- Takes the drive from a 12-tooth steel pinion at a 4:1 reduction, in the third of four gear stages of a hobby servo.
- That pinion: module 0.3, 20°, shift +0.4, axis 9.03 mm away; allow 0.04 mm of backlash.
- On its own axis the wheel carries the next pinion, which hangs below it. That pinion's end teeth are turned down to 5.54 mm and pressed in from below.
- Height, from the top of the output gear's teeth: the wheel has the space from 0 to 2.75 mm.
- The output shaft, 6.8 mm across, stands 11.03 mm from this axis and must not be touched.
- Stall load: 41 N at the teeth, 0.28 N m into the pinion. Up to 216 rpm, greased.
- Low mass is wanted. Yearly need: 50,000.

41 N on teeth this fine decides the material. With a 2 mm face, 41 / (2 × 0.3) × 3.6 is about 245 MPa at the root, close to brass's yield. Heat-treated 42CrMo4 takes it with room to spare. It isn't hardened further, so the flanks would pit if the servo were held near stall for long.

The wheel has 48 teeth shifted by −0.4, 14.76 mm over the tips. That passes the output shaft with 0.25 mm to spare, so it couldn't be much larger.

Only the rim needs the full face. A dish 11.5 mm across and 0.7 deep, on the pinion's side, saves over 0.4 g and leaves a 1.3 mm web. The web is reamed to 5.5 mm, and the pinion's turned-down teeth press in 0.04 mm tight.

The blank is turned, dished and reamed from bar, then hobbed and deburred.

The part in CadQuery (millimetres):

```python
"""Third wheel, drawn upside down: z = 0 is its upper face, 2.5 mm above the top of the output gear's teeth, and its pinion enters from +z."""

from math import acos, cos, pi, radians, sin, tan
import cadquery as cq


class Gear:
    def __init__(self, module, teeth, shift, pressure=20, backlash=0):
        self.module = module
        self.teeth = teeth
        self.shift = shift
        self.pressure = pressure
        self.backlash = backlash


SHIFT, BACKLASH = 0.4, 0.04  # the backlash comes off the wheels, which leaves the pinions their tips
THIRD_WHEEL = Gear(0.3, 48, -SHIFT, backlash=BACKLASH)


def tip_d(gear):
    return gear.module * (gear.teeth + 2 + 2 * gear.shift)


def root_d(gear):
    return gear.module * (gear.teeth - 2.5 + 2 * gear.shift)


BREAK = 0.15  # chamfer on small turned pieces
THIRD_FACE = 2
LARGE_SEAT_D = 5.5
DISH_D, DISH_DEPTH = 11.5, 0.7  # lightens the steel wheel


def polar(r, angle):
    return r * cos(angle), r * sin(angle)


def half_tooth(gear, r):
    """Half the angle that an involute tooth takes up at radius r."""
    pressure, pitch_r = radians(gear.pressure), gear.module * gear.teeth / 2
    thick = gear.module * (pi / 2 + 2 * gear.shift * tan(pressure)) - gear.backlash
    roll = acos(min(1, pitch_r * cos(pressure) / r))
    return thick / (2 * pitch_r) + tan(pressure) - pressure - tan(roll) + roll


def gear_outline(gear):
    """Involute teeth, the first of them on +x."""
    tip, root, step = tip_d(gear) / 2, root_d(gear) / 2, 2 * pi / gear.teeth
    foot = max(root, gear.module * gear.teeth / 2 * cos(radians(gear.pressure)))
    radii = [foot + (tip - foot) * k / 3 for k in range(4)]
    start = half_tooth(gear, foot)
    outline = cq.Workplane("XY").moveTo(*polar(root, -start))
    for k in range(gear.teeth):
        mid = k * step
        rising, falling = ([polar(r, mid + side * half_tooth(gear, r)) for r in radii] for side in (-1, 1))
        if foot > root:
            outline = outline.lineTo(*rising[0])
        outline = (
            outline.spline(rising[1:], includeCurrent=True)
            .threePointArc(polar(tip, mid), falling[-1])
            .spline(falling[-2::-1], includeCurrent=True)
        )
        if foot > root:
            outline = outline.lineTo(*polar(root, mid + start))
        outline = outline.threePointArc(polar(root, mid + step / 2), polar(root, mid + step - start))
    return outline.close()


gear = THIRD_WHEEL
face = THIRD_FACE
seat_d = LARGE_SEAT_D
dish = DISH_DEPTH

result = (
    gear_outline(gear)
    .extrude(face)
    .copyWorkplane(cq.Workplane("XY", origin=(0, 0, face)))
    .circle(DISH_D / 2)
    .cutBlind(-dish)
    .copyWorkplane(cq.Workplane("XY", origin=(0, 0, face - dish)))
    .cskHole(seat_d, seat_d + 2 * BREAK, 90)
)
```
